Round each eye of a robot's head runs a frame that should glow when lamps behind it are lit, and that carries the eye's lens. All radii are from the head's middle; the eye is centred 23.5 mm to the side, and turned 3 degrees down about the line from ear to ear through that middle. The head's skin is at 48.5 mm. Its oval opening is about 24.0 × 32.3 mm, flaring outward from the eye's own axis by 1 degree at the sides and 4 degrees above and below, with a ledge at 46.05 mm all round. A seam between two head shells crosses the opening. The lens is about 17.8 × 23.5 mm with the same flare, and fills radii 47.3 to 48.8 mm. A thumb may press on the eye with 50 N. The head takes two, so 40,000 a year.

Light has to travel through the frame itself, so it is moulded in pale, clear polycarbonate, which also stands the thumb.

The back lies on a 46.1 mm sphere, which leaves 0.05 mm for glue on the head's ledge. The front is at 49.1 mm, 0.6 mm proud of the skin and 0.3 mm proud of the lens, so the frame takes a scrape first. Glued all round, it also ties the two head shells together across their seam.

Inside, a pocket with 0.1 mm of play takes the lens, and a ledge 1.2 mm thick holds it from behind. A push on the lens therefore goes through this ledge to the head. Pocket and outside widen toward the front and the hole behind the ledge toward the back, so the ring leaves a two-plate mould without slides.

The model, in CadQuery:

```python
"""Eye ring. A light guide, with a ledge that the lens is glued on.
The origin is the head's middle, y is up and z forward; the ring is drawn before the eye's turn of 3 degrees down."""

import math
import cadquery as cq

DRAFT = 1
HEAD_R = 48.5
EYE_X, EYE_TILT, EYE, LENS = 23.5, 3, (11.8, 16), (8.8, 11.6)
RING_BACK, LENS_BACK = HEAD_R - 2.4, HEAD_R - 1.2


def tan(degrees):
    return math.tan(math.radians(degrees))


def ball(r):
    """A sphere with its poles under the ears."""
    return cq.Workplane(cq.Plane((0, 0, 0), xDir=(0, 0, -1), normal=(1, 0, 0))).sphere(r)


def eye_plug(size, less=0.0, flare=0.0):
    """An oval bar through the left eye; it widens toward the front by the flare, and in height by the eye's tilt as well, which keeps its draft in the head's moulds."""
    rise = flare + math.copysign(EYE_TILT, flare)

    def radii(z):
        return size[0] - less + (z - 35) * tan(flare), size[1] - less + (z - 39) * tan(rise)

    return (
        cq.Workplane("XY", origin=(EYE_X, 0, 20))
        .ellipse(*radii(20))
        .workplane(offset=52 - 20)
        .ellipse(*radii(52))
        .loft(ruled=True)
    )


result = (
    ball(HEAD_R + 0.6)
    .cut(ball(RING_BACK))
    .intersect(eye_plug(EYE, 0, DRAFT))
    .cut(eye_plug(LENS, 1.2, -DRAFT))
    .cut(eye_plug(LENS, -0.1, DRAFT).cut(ball(LENS_BACK)))
)
```
